Eight countersunk screws join two tubes of a robot's forearm. They need a cover that keeps dirt out of their heads and looks like part of the arm.

- Seat: a groove 127 in diameter and 34 wide, between shoulders of 130. The screw heads don't stand out of it.
- The tubes are already joined when the cover goes on, and neither end is free, so it can't be slid on from an end.
- It must come off by hand for service and go back on many times.
- It must not rattle or turn by itself while the arm moves. It carries no load.
- Need: 200 a year, in the arm's blue.

No end is free, so the ring is slit and opened round the tube. PA12 stands that: to pass a 127 tube, the 1.65 mm wall bends from a radius of 64 to about 87, an average strain at its surface of only 0.3 %.

It is printed from nylon powder, then smoothed and painted. For 200 a year that saves a mould.

Its inner diameter is 126.7, which is 0.3 less than the seat, so its own spring draws it closed. The 1 mm slit then opens to about 2. On the seat the ring stands 0.15 proud of the shoulders, which paint and eye forgive.

That spring is too weak to hold it. With 1700 MPa for PA12, the ring grips with only about 0.05 N all round, and it weighs 22 g, or 0.22 N. By its spring alone it sags off its seat, rattles and can turn. So a strip of removable double-sided tape, 12 wide, 30 long and 0.1 thick, holds each end down along the slit. The two strips have 720 mm2, so the ring's weight asks only 0.0003 N of each mm2. Removable tape bears several times that, which leaves room for the arm's jolts. The slit goes midway between two screws, where the tape has room, and the ring is drawn tight as its ends are pressed down. It still peels off by hand, and gets fresh tape each time it goes back on. At the tape it stands 0.25 proud. The tape is bought, and the model below shows only the ring.

The width is 33.6 in a groove of 34. This leaves 0.2 on each side for paint and for the printer's tolerance.

The model, in CadQuery:

```python
"""Forearm ring."""

import cadquery as cq

FOREARM_R = (76, 70, 65, 55)
RING_W = 34
RING_T = 1.5

r = FOREARM_R[2]

ring = (
    cq.Workplane("XY", origin=(0, 0, 0.2))
    .circle(r)
    .circle(r - RING_T - 0.3 / 2)
    .extrude(RING_W - 2 * 0.2)
)

# removable tape, 12 x 30 x 0.1, holds the end on each side of the slit; it isn't drawn
slit = cq.Workplane("XY").box(1, r + 1, RING_W, centered=(True, False, False))

result = ring.cut(slit)
```
